We need the top of an outdoor, wall-hung switchboard cabinet. It keeps rain out, lets the feeder in and passes the lifting eyes. Depths count from the cabinet's front face, widths from its centre line.

- It meets side walls 2 mm thick, outer faces 813 mm apart, and a back whose outer face is 267 mm deep.
- The feeder enters on the centre line, 170 mm deep, through 2 inch conduit or an M63 gland. Until then, a plate on a foam ring 100 mm across closes the hole.
- A drip hood's foot lies on top, from 12 to 50 mm deep and 811 mm wide.
- Two M10 eyes stand at ±380 mm, 165 mm deep. After lifting, plugs on sealing washers take their place. The cabinet weighs up to 165 kg, so each pulls 810 N. Under each, a 4 mm steel angle, 90 mm wide, leads the pull into the side wall.
- The door's foam seal bears on the front, down to 13 mm below the top.
- The press brake clears inward returns up to 30 mm deep.
- Yearly need: 2,000.

The roof is folded from 2 mm galvanised sheet, laser cut, welded in and powder coated, because it stands in the rain.

Its front turns down 25 mm, which takes the seal's lower edge at 13 mm with room for the bend below it. It then turns in 28 mm to stiffen that edge, within the brake's 30 mm. The return is cut back 2.3 mm at each end to lie between the side walls.

The feeder's hole is 63.3 mm, which suits both the conduit and the gland. The sheet round it stays flat, so the foam ring has an 18 mm wide seat.

The lifting holes are plain, 10.5 mm for M10. The sheet isn't asked to lift: 810 N at 24.5 mm from the wall, on a strip 90 mm wide, would give 810 x 24.5 / (90 x 2² / 6) = 330 MPa. The angles below carry that pull instead.

The model, in OpenSCAD:

```openscad
// Roof. X runs across from the centre line, Y down from the top face, Z toward the front.
// The cabinet's front face is at Z = 0, so depths are negative.

$fn = 96;

SHEET = 2;
BEND = 2 * SHEET;  // outside radius
SEAM = 0.3;
BOX_W = 813;
BOX_D = 267;
RIM = 25;
JAMB = 28;  // the frame turns in all round; 32 would foul a gooseneck punch
HUB_HOLE = 63.3;  // gland hole M63, also for 2 inch conduit
HUB_Y = 170;
LIFT_X = 380;
LIFT_Y = 165;
LIFT_HOLE = 10.5;
eps = 0.01;

function arc(centre, r, from, to, steps = $fn / 4) =
    [for (i = [0:steps])
        let (a = from + (to - from) * i / steps)
        centre + r * [cos(a), sin(a)]];

function pair(apart, y) = [[-apart / 2, y], [apart / 2, y]];

// Section of the folded sheet: the return, the rim and the wall.
module folded(rim) {
    near = [BEND, -BEND];
    far = [rim - BEND, -BEND];
    polygon(concat(
        [[rim, -JAMB]],
        arc(far, BEND, 0, 90),
        arc(near, BEND, 90, 180),
        [[0, -BOX_D], [SHEET, -BOX_D]],
        arc(near, BEND - SHEET, 180, 90),
        arc(far, BEND - SHEET, 90, 0),
        [[rim - SHEET, -JAMB]]
    ));
}

module spots(places, d) {
    for (p = places)
        translate(p) circle(d = d);
}

module end_wall(rim) {
    difference() {
        rotate([90, 0, 90])
            linear_extrude(BOX_W, center = true)
                folded(rim);
        for (p = pair(BOX_W, rim))  // the return lies between the box's sides
            translate([p[0], p[1], -BEND - JAMB / 2])
                cube([2 * (SHEET + SEAM), 2 * (SHEET + eps), JAMB], center = true);
    }
}

difference() {
    end_wall(RIM);
    rotate([90, 0, 0])
        linear_extrude(2 * (SHEET + eps), center = true) {
            spots([[0, -HUB_Y]], HUB_HOLE);
            spots(pair(2 * LIFT_X, -LIFT_Y), LIFT_HOLE);
        }
}
```
